Two of these keep a drone's battery in its bay; fingers squeeze them to release it. Datum, in mm: x outward, 0 at 17.8 from the battery's centre plane; y aft in aircraft position; z from the latch's mid-height.

- Case window: y 46.1 to 50.4, z −3.65 to 3.8; the case's outside is at x 1.1.
- Rib in the bay: reaches in to x 1.4, its front face at y 50.6. The battery enters toward −y and must latch by itself.
- Finger opening in the case: y 52.7 to 59.5, at least 7.1 high.
- Spring: 4.0 outside, 3.3 inside, at y 47.6, on a seat at x −8.3 with a 3.0 slot. It pushes with 1.5 N at rest and 2.3 N when squeezed.
- Inward stop at x −2.7; cells' end wall at y 43.2.
- The battery weighs 0.19 kg and should stay in when the aircraft falls 1 m.
- 60,000 a year.

Acetal slides well on the ABS case and on the bay's rib without grease, and it takes repeated knocks. I mould barb, finger button and spring guide in one piece.

A plate 1.2 mm thick lies inside the case wall, higher than the openings, so the spring can't push the latch out. The barb reaches x 2.3 and hooks 0.9 mm behind the rib. Squeezing moves the latch 1.5 mm to its stop, which frees the barb with 0.6 mm to spare. Its leading side slopes at about 29°, so the rib presses the latch in as the battery slides home.

At its root the barb is 4 mm long and 7 mm high, which gives 28 mm² against shear in a fall. That has still to be tested.

The button stands 5.4 mm out with three grip ribs, and is hollow from behind to keep its walls even. A 2.8 mm peg carries the spring and runs on through the seat's slot, which keeps the latch straight.

The part in CadQuery (millimetres):

```python
"""Battery latch. x outward from the inside of the case, y as on the aircraft, z from its middle."""

from math import radians, tan
import cadquery as cq

DRAFT = 1.0
CATCH_Y, GUIDE_X = 50.4, 19.0  # battery catch and guide ribs
PACK_Y = (-30.0, 52.7)
CAP_Y = 59.5
CELL, CELL_Y = (35.0, 65.0, 10.0), 9.0
LATCH_H = 7.0
LATCH_X = 17.8
SPRING_SEAT = 9.5
SPRING_Y = 47.6
LATCH_PEG = 2.8  # carries the spring, and guides the latch in the spring seat


def oblong(x0, x1, y0, y1, radius):
    return (
        cq.Sketch()
        .push([((x0 + x1) / 2, (y0 + y1) / 2)])
        .rect(x1 - x0, y1 - y0)
        .reset()
        .vertices()
        .fillet(radius)
    )


def lean(height, angle=DRAFT):
    return height * tan(radians(angle))


def prism(sketch, x0, x1, taper=DRAFT):
    """The sketch in y, z at x0, extruded to x1 and narrowing on its way by the draft."""
    return cq.Workplane("YZ", origin=(x0, 0, 0)).placeSketch(sketch).extrude(x1 - x0, taper=taper)


CELL_END = CELL_Y + CELL[1] / 2

half, barb = LATCH_H / 2, GUIDE_X + 1.1 - LATCH_X

plate = prism(oblong(CELL_END + 2.4, CAP_Y - 2.1, -half - 0.8, half + 0.8, 1), -1.2, 0, 0)

catch = (
    cq.Workplane("XY")
    .polyline([
        (0, CATCH_Y - 4.1),
        (0.6, CATCH_Y - 4.1),
        (barb, CATCH_Y - 1.0),
        (barb, CATCH_Y - 0.1),
        (0, CATCH_Y - 0.1),
    ])
    .close()
    .extrude(half, both=True)
)

grip = prism(oblong(PACK_Y[1] + 0.2, CAP_Y - 2.05, -half, half, 0.8), 0, 5.4)

# grip ribs
ribs = (
    cq.Workplane("YZ", origin=(5.4, 0, 0))
    .pushPoints([(PACK_Y[1] + 1 + 1.5 * k, 0) for k in range(3)])
    .rect(0.9, 2 * (half - 0.7))
    .extrude(0.5, taper=20)
)

peg_length = LATCH_X - SPRING_SEAT + 1.3 - 1.2
peg = cq.Workplane(
    obj=cq.Solid.makeCone(
        LATCH_PEG / 2,
        LATCH_PEG / 2 - lean(peg_length, 0.6),
        peg_length,
        cq.Vector(-1.2, SPRING_Y, 0),
        cq.Vector(-1, 0, 0),
    )
)

pocket = prism(oblong(PACK_Y[1] + 1.4, CAP_Y - 3.2, -half + 1.1, half - 1.1, 0.4), -1.3, 4.1)

result = plate.union(catch).union(grip).union(ribs).union(peg).cut(pocket)
```
